When a ball screw turns, its nut tries to turn too. In this cylinder the piston that holds the nut is kept straight by a part that slides along a fixed steel key.

- Datum: the cylinder's axis. The key is 12 mm wide, its inner face 34 mm out, in a bore of 40 mm radius.
- The part lies in a pocket of the piston, 180 × 20 mm with R4 corners, whose floor is 29 mm out.
- Torque on the piston: 20 N m continuous, 60 N m at peak, either way.
- Speed up to 417 mm/s, with warming of up to 30 °C.
- Grease arrives through a 2 mm hole in the pocket's floor, on the centreline, 77 mm from the pocket's middle.
- 240 a year. Backlash in rotation should be small.

At 36 mm radius, 20 N m becomes about 550 N on the key's flank. The depth of contact is limited, so the length must bring the pressure down. With 4 mm of depth over 179 mm it is 0.8 MPa, and 2.3 MPa at peak, which greased acetal bears.

I mill the shoe from acetal plate as a 9 mm thick channel. It ends 38 mm out, where its outer corners clear the bore by 0.7 mm. The slot is 12.15 mm wide, so the key has 0.15 mm of play, and its floor stays 0.3 mm off the key, so that only the flanks work.

Outside it is 19.9 mm wide in the 20 mm pocket. It is 0.6 mm shorter than the pocket, because 180 mm of acetal grows about that much over 30 °C. The pocket and the key keep it in place without screws. A 3 mm hole through the floor meets the grease feed, wide enough to forgive the shoe's end play.

CAD program (CadQuery, mm):

```python
"""Guide shoe. Origin in the middle of the pocket's floor, 29 mm out from the cylinder's axis; z points outward, x along the cylinder toward the grease feed."""

import cadquery as cq

END_PLAY = 0.1
KEY_W = 12
KEY_X = 34
OIL_WAY = 3
SHOE_W, SHOE_L, SHOE_R, SHOE_X, SHOE_TOP, SHOE_Z, SHOE_GROWTH = 20, 180, 4, 29, 38, 115, 0.6
NIPPLE_Z = 38

SHOE_FLOOR, SHOE_SLOT = KEY_X - 0.3 - SHOE_X, KEY_W + 0.15
SHOE_FEED = (SHOE_Z - NIPPLE_Z, 0)

shoe = (
    cq.Workplane("XY")
    .box(SHOE_L - SHOE_GROWTH, SHOE_W - END_PLAY, SHOE_TOP - SHOE_X, centered=(True, True, False))
    .edges("|Z")
    .fillet(SHOE_R)
)
shoe = shoe.cut(
    cq.Workplane("XY", origin=(0, 0, SHOE_FLOOR))
    .rect(2 * SHOE_L, SHOE_SLOT)
    .extrude(SHOE_W - SHOE_FLOOR)
)
shoe = shoe.cut(cq.Workplane("XY").pushPoints([SHOE_FEED]).circle(OIL_WAY / 2).extrude(SHOE_FLOOR))

result = shoe
```
